A robot's head turns on this piece, and three cables of 3 to 4 mm pass up through it. Heights count from the top of the beam under the neck: two 6805 bearings (25 x 37 x 7) lie at 0.2 to 7.2 and 34 to 41 mm; a gear of 25 mm bore hangs below, its hub reaching down to 22 mm, with two 4 mm spring pins at 18 mm below that enter from opposite sides, 12 mm deep from a 39 mm hub; and the head's bracket sits at 104 mm with a 20.2 mm centre hole and four M3 screws on a radius of 17.5 mm. A collar with a 43 mm hole drops over the top later. The drive gives 2.7 N m, a visitor may push the head with 50 N at 214 mm, and 300 are made a year.

The cables need a bore, and the bearings fix the outside at 25 mm. With 14 mm bored through, the wall is 5.5 mm. The push on the head brings 50 x 0.177 = 8.8 N m to the upper bearing, only 6 MPa in that section, so 6061 aluminium is ample.

Everything is round and is turned from bar. A 28.5 mm shoulder rests on the upper bearing's inner ring. Between the seats the diameter drops to 24.6 mm, so the upper bearing is pressed over the two short seats only. Below the bearings it is 24.96 mm, for the gear to slide on.

The top flange is 42 mm wide, which holds the M3 threads and still passes the collar. A 20 mm spigot, 5 mm high, centres the bracket. A 4 mm cross hole takes both pins, which end just short of the bore, clear of the cables.

CAD program (FreeCAD, mm):

```python
"""Neck spindle, drawn upside down: z = 0 is the top of the beam, and z runs downward, so the head's end is at negative z."""

import math
import FreeCAD as App
import Part
from FreeCAD import Vector

LEAD_IN = 0.5
TEETH_TO = 14
HUB_TO = 22
HUB_PIN = (TEETH_TO + HUB_TO) / 2
GEAR_PIN_D = 4
NECK_BEARING = (25, 37, 7)
BEAM_Z = 1159
BEAM_T = 3
BEAM_TOP = BEAM_Z + BEAM_T
SPINDLE_SPIGOT_D = 20
NECK_HOUSING_LENGTH = 43
NECK_TOP_ANGLES = (45, 135, 225, 315)
SPINDLE_TOP, SPINDLE_BORE, SPINDLE_FLANGE_D, SPINDLE_HOLES_R = 1266, 14, 42, 17.5


def polar(radius, *angles):
    return [(radius * math.cos(math.radians(a)), radius * math.sin(math.radians(a))) for a in angles]


def contour(steps, way=1):
    """Points (r, z) along steps of (diameter, from, to), with a lead-in at each free edge; way is -1 in a bore."""
    points = []
    for k, (d, start, end) in enumerate(steps):
        r = d / 2
        first, last = (min(LEAD_IN, way * (r - steps[n][0] / 2)) if 0 <= n < len(steps) else LEAD_IN for n in (k - 1, k + 1))
        points += [(r - way * first, start), (r, start + LEAD_IN)] if first > 0 else [(r, start)]
        points += [(r, end - LEAD_IN), (r - way * last, end)] if last > 0 else [(r, end)]
    return list(dict.fromkeys((round(r, 3), z) for r, z in points))


def turned(outside, bore):
    return lathe_shape(*contour(outside), *reversed(contour(bore, -1)))


SPINDLE_HOLES = polar(SPINDLE_HOLES_R, *NECK_TOP_ANGLES)
SEAT_SHOULDER = 2  # the lip behind a bearing's outer ring
NECK_SEAT = NECK_HOUSING_LENGTH - SEAT_SHOULDER
NECK_RELIEF = (NECK_BEARING[0] - 0.4, NECK_BEARING[2] - NECK_SEAT + 2, -NECK_BEARING[2] - 2)
SPINDLE_FACE = BEAM_TOP - SPINDLE_TOP
SPINDLE = (
    (
        (SPINDLE_SPIGOT_D, SPINDLE_FACE - 5, SPINDLE_FACE),
        (SPINDLE_FLANGE_D, SPINDLE_FACE, SPINDLE_FACE + 6),
        (28.5, SPINDLE_FACE + 6, -NECK_SEAT),
        (NECK_BEARING[0], -NECK_SEAT, 0),
        (NECK_BEARING[0] - 0.04, 0, HUB_TO + 1),
    ),
    ((SPINDLE_BORE, SPINDLE_FACE - 5, HUB_TO + 1),),
)


def cross_hole(z, angle, d, radius, depth):
    """A hole across a turned piece, from its outside at that angle."""
    x, y = polar(1, angle)[0]
    return Part.makeCylinder(d / 2, depth, Vector(x * radius, y * radius, z), Vector(-x, -y, 0))


def relief(d, start, end):
    return sleeve(d, d + 2, start, end)


def lathe_shape(*points):
    """A round part from its (r, z) outline."""
    outline = [Vector(r, 0, z) for r, z in points]
    face = Part.Face(Part.makePolygon(outline + outline[:1]))
    return face.revolve(Vector(0, 0, 0), Vector(0, 0, 1), 360)


def sleeve(bore, d, z0, z1):
    return lathe_shape((bore / 2, z0), (d / 2, z0), (d / 2, z1), (bore / 2, z1))


spindle = turned(*SPINDLE)
spindle = spindle.cut([Part.makeCylinder(3 / 2, 6, Vector(x, y, SPINDLE_FACE)) for x, y in SPINDLE_HOLES])
spindle = spindle.cut(relief(*NECK_RELIEF))
spindle = spindle.cut(cross_hole(HUB_PIN, 90, GEAR_PIN_D, 15, 30))

result = spindle
Part.show(result)
```
